An inspection robot on floor rails runs at up to 1 m/s and must learn in good time that the track is ending. This part is the target that its inductive sensor (M8, rated 4 mm on steel) sees without a break for at least 590 mm. Measured from the track's middle and the sleepers' top face, the sensor passes 45 mm aside with its face 18 mm up. Three sleepers, 40 mm wide and 300 mm apart, each offer an M5 thread 64 mm from the middle. Keep between 20 and 110 mm from the middle, where magnets and floor bolts begin. It is used indoors and carries no load but an occasional kick; 200 are needed a year.

An inductive sensor sees steel best, so the flag is mild steel sheet, 1.52 mm thick, laser-cut, folded to a Z and painted. The upper flange lies 16 mm above the sleepers. That leaves a 2 mm gap to the sensor: room for some sag and wheel wear, yet only half its rated distance, so the signal is safe.

The flange is 20 mm wide and centred on the sensor's path, 12 mm more than the sensor's diameter, because the robot wanders a little on its rails. The upright web stiffens the strip over the 300 mm between sleepers.

The flag is 640 mm long: it spans all three sleepers and ends flush with the outer ones, which covers the 590 mm. The foot points away from the track's middle, where a key reaches the screws. Its 6 mm holes give M5 screws 0.5 mm each way for the scatter of the sleepers.

The part in CadQuery (millimetres):

```python
"""End flag."""

import cadquery as cq

SLEEPER_W = 40
SLEEPER_H = 24
SLEEPER_PITCH = 300
FLAG_X = 45
FLAG_TOP = 40
FLAG_W, FLAG_T, FLAG_FOOT, FLAG_SCREW_X = 20, 1.52, 17, 64  # it spans three sleepers, and is seen from 590 before the end of the working travel on

top, web = FLAG_TOP - SLEEPER_H - FLAG_T, FLAG_X + FLAG_W / 2


def bend_edges(*points):
    """Selector of the long edges through the given (x, z) points."""
    first, second = [cq.selectors.NearestToPointSelector((x, 0, z)) for x, z in points]
    return first + second


flag = (
    cq.Workplane("XZ")
    .polyline([
        (web - FLAG_W, top),
        (web - FLAG_T, top),
        (web - FLAG_T, 0),
        (web + FLAG_FOOT, 0),
        (web + FLAG_FOOT, FLAG_T),
        (web, FLAG_T),
        (web, top + FLAG_T),
        (web - FLAG_W, top + FLAG_T),
    ])
    .close()
    .extrude(SLEEPER_PITCH + SLEEPER_W / 2, both=True)
    # square bends: outside, then inside
    .edges(bend_edges((web, top + FLAG_T), (web - FLAG_T, 0)))
    .fillet(2 * FLAG_T)
    .edges(bend_edges((web - FLAG_T, top), (web, FLAG_T)))
    .fillet(FLAG_T)
)

screw_holes = (
    cq.Workplane("XY")
    .pushPoints([(FLAG_SCREW_X, k * SLEEPER_PITCH) for k in (-1, 0, 1)])
    .circle(6 / 2)
    .extrude(FLAG_T)
)

result = flag.cut(screw_holes)
```
